A battery pack slides forward into a compactor and must be caught behind its rear edge. Design the catch.

Origin: the pivot pin's axis; y rearward, z up. The pin is 4 mm thick and runs across a well 42 mm wide.
- The pack slides on a floor at z = 6. Home, its rear edge stands about 22 mm ahead of the pin, and springs push it back with 55 N.
- A return spring, 7.5 mm across, stands at y = −15 on a seat at z = −19 and is 21 mm long when fitted.
- The release lever's flat top lies at z = −11 under y = 0.5 to 20. It pivots at (−5.5, −14.5) and lifts 11°.

The incoming pack must push the catch down by itself. If the machine stands on its rear, the 8 kg pack adds 80 N. Wet sand gets in. 2,000 a year.

Every job of this catch can be done by one side profile: ramp, hook, pivot and heel. So it is an aluminium extrusion, 6063-T6, sawn to 40 mm, which leaves 1 mm at each side of the well. Only the 4.2 mm pin hole and a 9 mm spring pocket are drilled. It does not rust.

The hook stands 6 mm above the floor. Its rear side is a ramp that the pack rides over. Its front face leans back slightly. At half the hook's height the pack's push, up to 135 N, acts about 3 mm to the closing side of the pin; at floor level it passes through the pin, and the return spring keeps the catch up.

The heel, 9 mm behind the pin, rests on the release lever, which also sets the closed position. Lifted 11°, the lever turns the catch about 19°, and the hook drops just under 1 mm below the floor.

CAD program (OpenSCAD, mm):

```openscad
// Latch. About its pin. The pack rides over the ramp, and its pull on the catch shuts the latch;
// the release lever lifts its heel and draws the catch below the floor.

$fn = 96;
eps = 0.01;

LATCH_AT = [197.5, 339];
LATCH_W = 40;
LATCH_PIN = 4;
LATCH_HEEL = [9, -11];
LATCH = [[-23, -1], [-9, -1], [-4, -5], [3, -7], LATCH_HEEL, [11, -8], [4.5, -3], [4, 4], [-2, 5], [-19, 12], [-21, 12], [-23, 4.5]];
WELL_FLOOR = 320;
LATCH_SPRING_Y = 182.5;
LATCH_SPRING_FITTED_LENGTH = 21;

LATCH_POCKET = [9, LATCH_SPRING_Y - LATCH_AT[0], WELL_FLOOR + LATCH_SPRING_FITTED_LENGTH - LATCH_AT[1]];  // for the spring: diameter, y, z

module pin_hole() {
    rotate([0, 90, 0])
        cylinder(h = LATCH_W + 2 * eps, d = LATCH_PIN + 0.2, center = true);
}

module spring_pocket() {
    translate([0, LATCH_POCKET[1], -5])
        cylinder(h = LATCH_POCKET[2] + 5, d = LATCH_POCKET[0]);
}

module latch() {
    difference() {
        rotate([90, 0, 90])
            linear_extrude(height = LATCH_W, center = true)
                polygon(LATCH);
        pin_hole();
        spring_pocket();
    }
}

latch();
```
